Where a robot's mast rises through the flat top of its sheet-steel pedestal, a fairing is wanted that covers the joint in front and at the sides and gives a sloping face to wipe; ten a year. Taken from the mast's centre, the mast is 60.3 mm wide and 31.75 mm deep, the flat top reaches 112 mm forward and 47 mm back, a lamp carrier's underside lies 55 mm above it, and rubber plugs and lead grommets on both sides begin 47 mm out. The fairing is fixed to the pedestal and is lowered over the standing mast with it; it bears no load, but gets splashes, disinfectant and UV.

Because it comes down over the mast, the fairing can't be a closed box. I fold it from one piece of 1.52 mm DC01: a sloping front and two sides that straddle the mast, open at the top and back.

The slope climbs from 107 mm in front of the mast's centre to 17 mm, and the underside of its top edge ends about 0.4 mm short of the mast's face. It rises at about 30°, so liquid runs forward. The top edge is at 54 mm, 1 mm under the lamp carrier, which covers most of the opening.

The sides are 64.8 mm apart outside, leaving 0.7 mm to the mast on each side and clear access to the plugs. They run on to 30 mm behind the mast's centre.

Two bends are all it needs. It is welded to the pedestal, and both are powder-coated together, so no raw seam is left.

CAD program (CadQuery, mm):

```python
"""Wedge. The front is -y, the mast's centre stands at x = 0, y = 70, and z = 0 is the pedestal's flat top; PEDESTAL_Z and WEDGE_Z are heights above the floor."""

import math
import cadquery as cq

COVER_T = 1.52
PEDESTAL_Z = 287
WEDGE_X, WEDGE_Z, WEDGE_Y = 32.4, 341, (-37, 53, 100)


def make_wedge():
    (toe, brow, back), z = WEDGE_Y, WEDGE_Z - PEDESTAL_Z
    radius = COVER_T  # inside of the bends
    setback = radius + COVER_T
    length = math.hypot(brow - toe, z - COVER_T)
    cos, sin = (brow - toe) / length, (z - COVER_T) / length

    # Across the slope: local x is x, local y is the depth below the sheet's outside
    slope = cq.Plane(origin=(0, toe, COVER_T), xDir=(1, 0, 0), normal=(0, cos, sin))
    plate = (
        cq.Workplane(slope)
        .rect(2 * (WEDGE_X - setback), COVER_T, centered=(True, False))
        .extrude(length)
    )

    # The side's flat part starts below the bend, which ends at the slanted toe
    part = setback / (8 * sin + COVER_T * cos)
    start = part * (8 * cos - COVER_T * sin)
    side = (
        cq.Workplane("YZ")
        .workplane(offset=WEDGE_X - COVER_T)
        .polyline([
            (toe + 8 * part, COVER_T * (1 - part)),
            (brow + setback / sin, z),
            (back, z),
            (back, 0),
            (toe + 8, 0),
        ])
        .close()
        .extrude(COVER_T)
    )

    x, k = WEDGE_X - setback, math.sqrt(0.5)
    bend = (
        cq.Workplane(slope)
        .workplane(offset=start)
        .moveTo(x, 0)
        .threePointArc((x + setback * k, setback * (1 - k)), (WEDGE_X, setback))
        .lineTo(WEDGE_X - COVER_T, setback)
        .threePointArc((x + radius * k, setback - radius * k), (x, COVER_T))
        .close()
        .extrude(length - start)
    )

    flange = side.union(bend)
    return plate.union(flange).union(flange.mirror("YZ"))


result = make_wedge()
```
